- Closes the wrist joint of a robot arm on one side. It holds the fixed ring of a strain wave reducer and the outer bearing of its input shaft.
- Datum: the fork tine's outer face, plus outward, on the joint's axis.
- Tine: 95 mm bore; eight M4 threads on a 104 mm circle. Its outer face lies in a pocket, whose wall stands 57 mm from the axis.
- The joint's main bearing fills that bore up to −12. Its outer ring, 81.5 mm inside, must be held there.
- Reducer ring: 85 mm diameter, from −7 to +3, with twelve holes for M4 on a 75 mm circle, screwed from inside. The rotating parts within it need 66 mm, and a 26 mm hub reaches +6.
- Shaft bearing 6901 (12 × 24 × 6), from +7 to +13.
- A belt pulley starts at +15.
- Torque: 82 N m, peak 178 N m. Belt pull about 140 N, plus its tension.
- Ten a year.

Reducer ring, shaft bearing and tine must share one axis, or the gearing runs rough. So this is one turned piece, with its spigot and all its bores cut in a single chucking. Aluminium 6061-T6 is enough: at the 178 N m peak each of the eight tine screws carries 178 / (8 × 0.052) = 430 N.

The spigot enters the 95 mm bore by 12 mm, with 0.04 mm of play, and its end holds the main bearing. The 85 mm bore leaves a rim that touches only the outer ring. The reducer ring drops into the same bore against a shoulder at +3, where twelve M4 threads take its screws.

Behind it the bore narrows to 66 mm for the rotating parts, then to 24 mm for the 6901. A 1.5 mm lip with a 20 mm hole stops that bearing from outside. The lip ends at +14.5, half a millimetre short of the pulley. The flange is 112 mm across and 8 mm thick.

CAD program (FreeCAD, mm):

```python
"""Bend cover."""

import math
import FreeCAD as App
import Part
from FreeCAD import Vector

LEAD_IN = 0.5  # chamfer on bores, spigots and shaft ends
PLAY = 0.04
CLEARANCE = {4: 4.5}
BEARINGS = {"6815": (75, 95, 10), "6901": (12, 24, 6)}


def polar(r, angle):
    return r * math.cos(math.radians(angle)), r * math.sin(math.radians(angle))


def circle_of(pcd, count, start=0):
    return [polar(pcd / 2, start + 360 * k / count) for k in range(count)]


def drills(at, d, z, depth):
    """Equal holes that go up from height z."""
    return [Part.makeCylinder(d / 2, depth, Vector(x, y, z)) for x, y in at]


def stepped(outside, inside):
    """The half section (r, z) of a round piece from its steps (diameter, from z, to z), both listed with rising z."""
    bore = [(d / 2, z) for d, *ends in inside for z in ends]
    return [(d / 2, z) for d, *ends in outside for z in ends] + bore[::-1]


def broken(section, size=LEAD_IN):
    """The half section with a chamfer on each square outer corner."""
    points, out = [Vector(r, 0, z) for r, z in section], []
    for a, b, c in zip(points[-1:] + points, points, points[1:] + points[:1]):
        u, v = b - a, c - b
        shortest = min(u.Length, v.Length)
        u.normalize()
        v.normalize()
        if u.x * v.z - u.z * v.x > 0.99 and shortest > 1.9 * size:
            out += [b - u * size, b + v * size]
        else:
            out.append(b)
    return out


def turn(section):
    """Revolves a half section about z."""
    points = broken(section)
    half = Part.Face(Part.makePolygon(points + points[:1]))
    return half.revolve(Vector(0, 0, 0), Vector(0, 0, 1), 360)


BAY_Y = 62
TINE_BORE = BEARINGS["6815"][1]
TINE_PCD = 104
TINE_SCREWS = 8
WRIST_Y = 38
BEND_Y = 31
CARRIER_D = 112
CARRIER_T = 8
SPLINE_SCREWS = 12

# The strain wave component set. The outer face of the cup's boss is z = 0, and the cup opens toward +z.
WAVE_LENGTH = 37  # over all
CUP_ROOM = 66  # the room that the flexspline needs
SPLINE_D, SPLINE_Z, SPLINE_PCD, SPLINE_SCREW = 85, (24, 34), 75, 4  # circular spline: diameter, faces, bolt circle and screws

TRUNNION_COLLAR = (80, WRIST_Y - BEND_Y, WRIST_Y - BEND_Y + 2)
TRUNNION_END, COVER_Z, COVER_LIP = TRUNNION_COLLAR[2] + BEARINGS["6815"][2], BAY_Y - BEND_Y, 1.5
INPUT_BEARING_Z = (WAVE_LENGTH + 1, WAVE_LENGTH + 1 + BEARINGS["6901"][2])


def bend_cover_section():
    (low, high), outside = INPUT_BEARING_Z, BEARINGS["6901"][1]
    return stepped([(TINE_BORE - PLAY, TRUNNION_END, COVER_Z), (CARRIER_D, COVER_Z, COVER_Z + CARRIER_T), (SPLINE_D, COVER_Z + CARRIER_T, high), (outside + 8, high, high + COVER_LIP)],
                   [(SPLINE_D, TRUNNION_END, SPLINE_Z[1]), (CUP_ROOM, SPLINE_Z[1], low), (outside, low, high), (outside - 4, high, high + COVER_LIP)])


def bend_cover_holes():
    spline = drills(circle_of(SPLINE_PCD, SPLINE_SCREWS, 180 / SPLINE_SCREWS), SPLINE_SCREW, SPLINE_Z[1], INPUT_BEARING_Z[1] - SPLINE_Z[1])
    screws = drills(circle_of(TINE_PCD, TINE_SCREWS), CLEARANCE[4], COVER_Z, CARRIER_T)
    return spline + screws


def make_bend_cover():
    """It holds the circular spline, and the bearing that takes the belt's pull. The tine's outer face is z = 31, and +z points outward."""
    return turn(bend_cover_section()).cut(Part.makeCompound(bend_cover_holes()))


result = make_bend_cover()
Part.show(result)
```
